A plasma cleaner's 13.56 MHz coil is closed in by a removable aluminium lid, which must be bonded electrically to the front and the rear steel wall; one ledge on each wall does this, so 600 are needed a year. Measured from the wall's inner face and the lid's underside, two M4 studs stand in the wall 80 apart and 11 down, with toothed washers and nuts, and the lid's two M4 screws come down 26.5 from the wall, also 80 apart. The wall's own top flange overhangs the first 16.5, 5 above the lid's underside; the ledge carries stray RF current and part of the lid's 0.14 kg, and the lid comes off whenever the chamber is changed.

The ledge must join lid and wall with bare metal and let the lid come off from above. A strip of 5052 aluminium, 1 thick, is laser-cut and folded once. It stays bare, because paint or anodising would insulate the joint.

The level leg reaches 34 from the wall. That carries the lid's screws out past the wall's flange, where a driver can reach them, and leaves 4.8 of metal beyond the nuts' holes. These are 5.4 wide for pressed-in M4 nuts, so the lid is undone with one tool. The nut's shank is 0.9 long, which the 1 mm sheet just takes.

The upright leg is 18 high. Its 5 mm holes have 0.5 play round the studs, so the ledge can settle to the lid's height before its nuts are tightened.

At 110 long, it runs 15 past the screws at each end. The 80 between screws is tiny beside the wavelength, 3e8 / 13.56e6 = 22 m.

The part in CadQuery (millimetres):

```python
"""Screen ledge, drawn upside down: z runs down from the lid's underside, and the wall's inner face lies on x = 0."""

import cadquery as cq

DEPTH = 300
VISOR_TOP = 26
SHEET, PLATE = 1.5, 2  # chassis, front panel
BEND_R = 1.5
FLANGE = 18
REAR_RECESS = 18  # the cover's overhang guards the pump flange and the sockets
REAR_Y = DEPTH - VISOR_TOP - REAR_RECESS  # the rear panel's outside
FRONT_IN = PLATE + SHEET
MID_Y = (PLATE + REAR_Y) / 2
CLINCH_HOLE = 5.4
STUD_HOLE = 5
STRIP_CORNER = 2
SCREEN_T = 1
LEDGE_L, LEDGE_W, LEDGE_PITCH = 110, 34, 80  # a ledge on each wall bonds the lid to it
LID_SCREW_IN = 11
LID_PITCH = 66
LID_YS = [MID_Y + (k - 1.5) * LID_PITCH for k in range(4)]


def folded_strip(foot, rise, width, thickness):
    """A strip with one square bend and clipped corners; the bend's outside lies on the origin."""
    bend = BEND_R + thickness
    return (
        cq.Workplane("XZ")
        .moveTo(-foot, 0)
        .lineTo(-bend, 0)
        .tangentArcPoint((0, bend), relative=False)
        .lineTo(0, rise)
        .lineTo(-thickness, rise)
        .lineTo(-thickness, bend)
        .tangentArcPoint((-bend, thickness), relative=False)
        .lineTo(-foot, thickness)
        .close()
        .extrude(width / 2, both=True)
        .edges("(|Z and <X) or (|X and >Z)")
        .chamfer(STRIP_CORNER)
    )


clinch_holes = (
    cq.Workplane("XY")
    .pushPoints([(FRONT_IN - LID_YS[0], side * LEDGE_PITCH / 2) for side in (-1, 1)])
    .circle(CLINCH_HOLE / 2)
    .extrude(PLATE, both=True)
)
stud_holes = (
    cq.Workplane("YZ")
    .pushPoints([(side * LEDGE_PITCH / 2, LID_SCREW_IN) for side in (-1, 1)])
    .circle(STUD_HOLE / 2)
    .extrude(PLATE, both=True)
)

ledge = folded_strip(LEDGE_W, FLANGE, LEDGE_L, SCREEN_T).cut(clinch_holes).cut(stud_holes)

result = ledge
```
